Each eye of a toy robot is a white ABS ball with a dark cross as its pupil. Young children will pick at it, and it is small enough to swallow.

From the ball's centre:

- ball radius 10.9 mm, wall 2 mm
- a cross-shaped seat in the front, with round-ended arms 14.9 mm long and 3.2 mm wide; its floor is a sphere of 10.2 mm radius
- a 3.1 mm hole through the middle of the seat
- behind the wall, free room down to 2 mm from the centre
- the cross goes in from the front before the ball is closed
- it must stay in through drops from 850 mm, and give fingernails nothing to pull on
- two per robot, 100,000 a year

A printed pupil would wear, so the cross is a separate black moulding. The danger is that it comes off. I make it of ABS like the ball, so a solvent weld can join the two.

It is 1 mm thick and curved to match the ball. Only 0.3 mm stands proud, which leaves little edge for a nail. The arms are 0.1 mm smaller than the seat in length and width.

A peg on its back, 2.9 mm across at the tip, passes through the wall and ends 6.8 mm from the ball's centre. It centres the cross and adds area to the weld. The mould feeds the plastic in at the peg's end, so the gate's mark is hidden inside the ball.

The part in CadQuery (millimetres):

```python
"""Eye cross. Its origin is the ball's centre."""

import math
import cadquery as cq

DRAFT = 1  # the peg's wall leans to leave the mould; the arms' short sides are straight
BALL_D = 21.8
CROSS_LONG, CROSS_WIDE, CROSS_PROUD, CROSS_SUNK, CROSS_PEG_D = 14.8, 3.1, 0.3, 0.7, 3


def lean(height, angle=DRAFT):
    """How far a drafted wall leans over that height."""
    return abs(height) * math.tan(math.radians(angle))


def boss(d, root, tip):
    """A drafted round that hangs from its root, d across at its tip."""
    return cq.Solid.makeCone(d / 2, d / 2 + lean(root - tip), root - tip, pnt=cq.Vector(0, 0, tip))


def arm(turn):
    return cq.Workplane("XY", origin=(0, 0, 1)).slot2D(CROSS_LONG, CROSS_WIDE, turn).extrude(BALL_D - 1)


seat = BALL_D / 2 - CROSS_SUNK
cross = (
    arm(0)
    .union(arm(90))
    .intersect(cq.Workplane("XY").sphere(BALL_D / 2 + CROSS_PROUD))
    .cut(cq.Workplane("XY").sphere(seat))
    .union(cq.Workplane(obj=boss(CROSS_PEG_D - 0.1, seat + 0.3, seat - 3.4)))
)

result = cross
```
